Each channel of a 16-channel pipette has its own piston, which moves moist air to draw up 12.5 µL within 3 %, using at most 18 mm of upward stroke; 48,000 are needed a year. Heights count from the top of the cylinder block: a fixed O-ring of 0.8 mm bore and 1 mm cord lies in a 2.7 mm wide pocket down to −1.15 and needs 10 to 20 % squeeze, the bore below is at least 1.5 mm wide, and a hose nipple ends at −23. The piston hangs in a moving carrier by a floor with a 1.2 mm hole, whose top face travels from 7.9 to 27.9, with zero at 9.9; above this floor are 1.6 mm of height, shared with a 1 mm rubber pad that should be squeezed 0.2 mm, and the ring drags with about 1 N.

At 1.0 mm diameter the piston displaces 0.785 µL per mm, so 12.5 µL takes 15.9 mm of the 18 mm. At 0.9 mm the full stroke would give only 11.5 µL. The ring's squeeze is right too: (2.7 − 1)/2 = 0.85 mm of room for 1 mm of cord, or 15 %.

Volume follows the square of the diameter, and 0.01 mm too much already costs 2 % of the 3 % allowed. So the piston is headed from wire 0.1 mm over size, then ground centreless. Stainless 316 withstands the moist air.

The length of 31 mm is set at both ends of the travel. At the top, the full diameter still reaches 0.35 mm below the ring; at the bottom, the tip stays 0.7 mm clear of the nipple. The last 0.8 mm tapers to 0.5 mm, to open the ring without cutting it.

The head is 0.8 mm high, which gives the pad its squeeze. At 1.8 mm wide it still overlaps the hole's edge by 0.2 mm when the piston sits fully to one side.

CAD program (OpenSCAD, mm):

```openscad
// Piston.

$fn = 96;

piston = 1;
piston_long = 31;
piston_head = [1.8, 0.8];   // diameter, height
piston_point = [0.5, 0.8];  // diameter at the tip, height

// A pin with a pointed end on z = 0; long is its length over all.
module headed_pin(d, long, head, high, point) {
    rotate_extrude()
        polygon([
            [0, 0],
            [point[0] / 2, 0],
            [d / 2, point[1]],
            [d / 2, long - high],
            [head / 2, long - high],
            [head / 2, long],
            [0, long]
        ]);
}

headed_pin(piston, piston_long, piston_head[0], piston_head[1], piston_point);
```
